When a small airplane lands nose first, its battery slides forward toward the camera. This part has to catch it. The battery weighs 148 g and may be taken at 50 g, which is 73 N. Heights are from the tray that it lies on: the battery's front face is 34 mm wide and reaches from 0 to 23 mm.

15.5 mm ahead of the battery stands a cross plate, 39 mm wide between two side plates. It is solid from 4 to 15.5 mm up. Above that is an opening, through which the camera's lead passes and which must stay free. Beside the opening, 20.2 mm up and 17.4 mm to each side of the middle, a nut and its screw's end stand 1.7 mm out of the plate toward the battery. At least 5 mm has to remain free ahead of the battery, because the pilot moves it to set the balance. 3,000 a year.

The pad must give a little and spread the blow, so it is a plain block of foam sheet, cut on a steel-rule die and glued to the solid part of the cross plate.

It is 10 mm thick, which leaves 5.5 mm of the 15.5 mm for setting the balance. At 38 mm it is wider than the battery, so the battery meets it across its full width even if it slides a little sideways, and 0.5 mm remains to each side plate. It is 12 mm high and its top ends level with the lower edge of the opening, so the camera's lead stays free.

The cross plate backs 11.5 mm of that height. The 73 N therefore spread over 34 x 11.5 = 391 mm², or 0.19 MPa. How far the foam yields at that pressure is to be tested. It must yield less than 8.3 mm, or the battery strikes the two screws' ends beside the opening. The corners have a 2 mm radius.

The model, in build123d:

```python
"""Crash pad. x runs across the airplane, y up from 16 mm below the top of the battery's tray, z forward from the face that the battery meets."""

import math
from build123d import *

CRASH_PAD = (19, 19.5, 31.5, 10)  # ahead of the battery: half width, bottom, top, thickness


def slope(degrees):
    return math.tan(math.radians(degrees))


def rectangle(u0, u1, v0, v1):
    return [(u0, v0), (u1, v0), (u1, v1), (u0, v1)]


def grown(outline, by):
    """The outline with each side moved outward."""
    points = [Vector(*p) for p in outline]
    turn = math.copysign(1, sum(a.cross(b).Z for a, b in zip(points, points[1:] + points[:1])))
    normals = [(b - a).normalized().cross(Vector(0, 0, turn)) for a, b in zip(points, points[1:] + points[:1])]
    moved = [p + (m + n) * (by / (1 + m.dot(n))) for p, m, n in zip(points, normals[-1:] + normals, normals)]
    return [(p.X, p.Y) for p in moved]


def wire(plane, outline, radius=0):
    line = Wire.make_polygon([(u, v, 0) for u, v in outline])
    return plane * (line.fillet_2d(radius, line.vertices()) if radius else line)


def prism(plane, outline, start, end, draft=0, radius=0):
    """The outline at start, carried along the plane's normal to end; with draft it shrinks on the way."""
    if not draft:
        return Solid.extrude(Face(wire(plane.offset(start), outline, radius)), plane.z_dir * (end - start))
    small = grown(outline, -abs(end - start) * slope(draft))
    return Solid.make_loft([wire(plane.offset(start), outline, radius), wire(plane.offset(end), small, radius)], ruled=True)


def crash_pad_outline():
    half, bottom, top, thick = CRASH_PAD
    return rectangle(-half, half, bottom, top)


with BuildPart() as pad:
    add(prism(Plane.XY, crash_pad_outline(), 0, CRASH_PAD[3], radius=2))

result = pad.part
```
